We need the length of body that holds the payload in a small VTOL drone. Axes: x sideways, y aft, z up, in mm. It joins the nose at y −337 and the centre section at y −185. Both have the same outline, 172 wide, z 62 to 203, corners of 18, with 1.2 walls, and it is bonded into both. A lift-off cover on the nose ends at y −341. Above z 196 the nose wall is cut away there, and this part has to close that strip.

The payload hangs on a flush belly door, 120 × 128 × 2, centred at y −263, with M3 screws 6 in from its edges. It pulls 30 N. In hover the propellers lift the nose with up to 74 N at y −483. The airspeed sensor needs still outside air from both sides, through small hoses. Dry outdoor use, 40 a year.

The part is a plain tube with a large hole in its belly, so the hole decides the details. At 40 a year I print it in PA12, standing on end.

Walls are 1.2 mm, like the neighbours. At the door opening the nose load gives 74 N × 280 mm, which is only about 1 MPa in the belly edge. A rim 3.6 mm thick runs round the opening, and a 2 mm recess in it takes the door flush. Four corner bosses, 6 mm high behind the recess, take heat-set M3 inserts.

At each end a lip 1.2 mm thick reaches 10 mm into the neighbour, with 0.2 mm a side for glue. It starts from a ring inside this part, so the outside stays flush. At the top front a 4 mm brow closes the strip behind the cover.

Each flat side has a 1.2 mm port at mid-bay, with a short hose nozzle printed behind it. Two opposite ports average out sideslip.

CAD program (CadQuery, mm):

```python
"""Bay section."""

import cadquery as cq

BAY_Y = -337
CENTRE_Y = -185
SIDE_X, DECK_Z, BELLY_Z = 86, 203, 62
CORNER_R = 18
BODY_WALL, FRAME_T, SPIGOT_L, BOND = 1.2, 2, 10, 0.1  # BOND: glue gap under the brow; the lips have twice that a side
COVER_END = BAY_Y - 4
COVER_Z = 180
COVER_RS = (8, 16)
BROW_Z = COVER_Z + COVER_RS[1]  # above it the strip behind the cover is part of the bay section
INSERT_D = 4
PANEL_T, PANEL_EDGE = 2, 6  # flush belly panels, and their screws from the edge
DOOR_SIZE, DOOR_Y = (120, 128), -263
STATIC_Z, BARB_D, BARB_L = 142, 3, 8  # a static port in each flat side of the bay


def sleeve(y0, y1, inset):
    return (
        cq.Workplane("XZ", origin=(0, y0, (DECK_Z + BELLY_Z) / 2))
        .rect(2 * (SIDE_X - inset), DECK_Z - BELLY_Z - 2 * inset)
        .extrude(y0 - y1)
        .edges("|Y")
        .fillet(CORNER_R - inset)
    )


def spigot(y, way):
    """The lip that enters the next section, on a ring inside this one."""
    return (
        sleeve(y - way * FRAME_T, y, BODY_WALL / 2)
        .union(sleeve(y, y + way * SPIGOT_L, BODY_WALL + 2 * BOND))
        .cut(sleeve(y - way * FRAME_T, y + way * SPIGOT_L, 2 * BODY_WALL + 2 * BOND))
    )


def panel_plane(y, z=BELLY_Z):
    return cq.Workplane("XY", origin=(0, y, z))


def panel_screws(size, y):
    return panel_plane(y).rarray(size[0] - 2 * PANEL_EDGE, size[1] - 2 * PANEL_EDGE, 2, 2)


def panel_rim(size, y):
    rim = (
        panel_plane(y)
        .rect(size[0] + 4, size[1] + 4)
        .extrude(PANEL_T + 1.6)
        .edges("|Z")
        .fillet(PANEL_EDGE + 2)
    )
    return rim.union(panel_screws(size, y).circle(4.5).extrude(PANEL_T + 6))


def panel_opening(size, y):
    recess = (
        panel_plane(y, BELLY_Z - 1)
        .rect(size[0] + 0.6, size[1] + 0.6)
        .extrude(PANEL_T + 1)
        .edges("|Z")
        .fillet(PANEL_EDGE + 0.3)
    )
    return (
        panel_plane(y)
        .rect(size[0] - 9, size[1] - 9)
        .extrude(10)
        .cut(panel_screws(size, y).rect(11, 11).extrude(10))
        .union(panel_screws(size, y).circle(INSERT_D / 2).extrude(10))
        .union(recess)
    )


below_brow = cq.Workplane("XY", origin=(-100, COVER_END - 1, 0)).box(
    200, BAY_Y - COVER_END + 1, BROW_Z + BOND, centered=False
)

bay = (
    sleeve(COVER_END, CENTRE_Y, 0)
    .cut(sleeve(BAY_Y, CENTRE_Y, BODY_WALL))
    .cut(sleeve(COVER_END, BAY_Y, 2 * BODY_WALL))
    .cut(below_brow)
    .union(spigot(BAY_Y, -1))
    .union(spigot(CENTRE_Y, 1))
    .union(panel_rim(DOOR_SIZE, DOOR_Y))
    .cut(panel_opening(DOOR_SIZE, DOOR_Y))
)

for s in (1, -1):  # static ports, each with a plain round nozzle for its hose
    inner = cq.Workplane("YZ", origin=(s * (SIDE_X - BODY_WALL), DOOR_Y, STATIC_Z))
    length = BARB_L - BODY_WALL
    bay = (
        bay.union(inner.circle((BARB_D + 1) / 2).extrude(-s * length))
        .cut(inner.circle((BARB_D - 1) / 2).extrude(-s * length))
        .cut(inner.workplane(offset=s * 2).circle(1.2 / 2).extrude(-s * (length + 4)))
    )

result = bay
```
